- Job: carry torque from one gear to the next in a closed gear row between a vehicle's axles, turning freely on a fixed pin.
- It runs on one ball bearing, 8 × 22 × 7, whose inner ring sits on the pin.
- Neighbours on both sides: module 1.25, 20 degrees, 38 teeth, 8 wide, at 47.5 centres. The ratio is 1:1.
- The pin has a 12 mm collar behind the bearing, which ends 1 mm inside the gear's inboard face.
- Tooth force up to 530 N at each mesh. Both forces push the same way, so the bearing sees about 1,060 N.
- 48 rpm in either direction, greased, inside a 53 mm pocket.
- 480 needed each year.

An idler's teeth are loaded on both flanks in every turn, and contact stress reaches about 790 MPa at 530 N. That calls for 16MnCr5, hobbed and case-hardened. Centres and ratio give 38 teeth, and the width matches the neighbours' 8 mm.

The gear is a plain disc without hubs, so blanks can be hobbed in a stack. The bearing's outer ring presses into a 22 mm seat, 7 deep, finished 0.008 under size. A lip 1 mm thick, bored to 19, stops it at the inboard side and leaves the pin's 12 mm collar free. Gear and bearing then end flush outboard, and no circlip is needed in the bore.

Between seat and tooth roots 11 mm of steel remain, so the press fit hardly disturbs the teeth. The bearing's static rating, about 1.37 kN, covers the 1.06 kN peak.

The part in CadQuery (millimetres):

```python
"""Idler."""

from math import acos, cos, degrees, pi, radians, sin, tan
import cadquery as cq

BEARING = {"6002": (15, 32, 9), "608": (8, 22, 7), "6802": (15, 24, 5), "688": (8, 16, 5), "6903": (17, 30, 7), "6700": (10, 15, 3), "MR63": (3, 6, 2)}
LEAD_IN = 0.4
SNUG = 0.008
MODULE = 1.25
TEETH = 38
GEAR_W = 8


def polar(r, angle):
    return r * cos(radians(angle)), r * sin(radians(angle))


def seat(body, d, depth):
    """A fitting bore with its lead-in."""
    bored = body.faces(">Z").workplane(origin=(0, 0, GEAR_W)).hole(d, depth)
    rim = cq.selectors.NearestToPointSelector((0, 0, GEAR_W))
    return bored.faces(">Z").edges(rim).chamfer(LEAD_IN)


def gear_outline(module, teeth):
    """Involute teeth, 20 degrees, each thinned by 0.06 module, so a pair has 0.12 module of backlash; one tooth lies on +x."""
    pitch, alpha = module * teeth / 2, radians(20)

    def flank(r):
        pressure = acos(min(1, pitch * cos(alpha) / r))
        return r, degrees((pi / 2 - 0.06) / teeth + tan(alpha) - alpha - tan(pressure) + pressure)

    rise = [flank(r) for r in (pitch - 1.25 * module, pitch, pitch + module)]
    rise[0] = rise[0][0], rise[0][1] + 10 / teeth  # the hob's rounded tip thickens the root
    outline = cq.Workplane("XY").moveTo(*polar(rise[0][0], -rise[0][1]))
    for middle in (360 * k / teeth for k in range(teeth)):
        up, down = [polar(r, middle - a) for r, a in rise], [polar(r, middle + a) for r, a in rise[::-1]]
        outline = (
            outline.threePointArc(up[1], up[2])
            .lineTo(*down[0])
            .threePointArc(down[1], down[2])
            .lineTo(*polar(rise[0][0], middle + 360 / teeth - rise[0][1]))
        )
    return outline.close()


gear = gear_outline(MODULE, TEETH).extrude(GEAR_W)
gear = seat(gear, BEARING["608"][1] - SNUG, BEARING["608"][2])
gear = gear.cut(cq.Workplane("XY").circle(19 / 2).extrude(GEAR_W))

result = gear
```
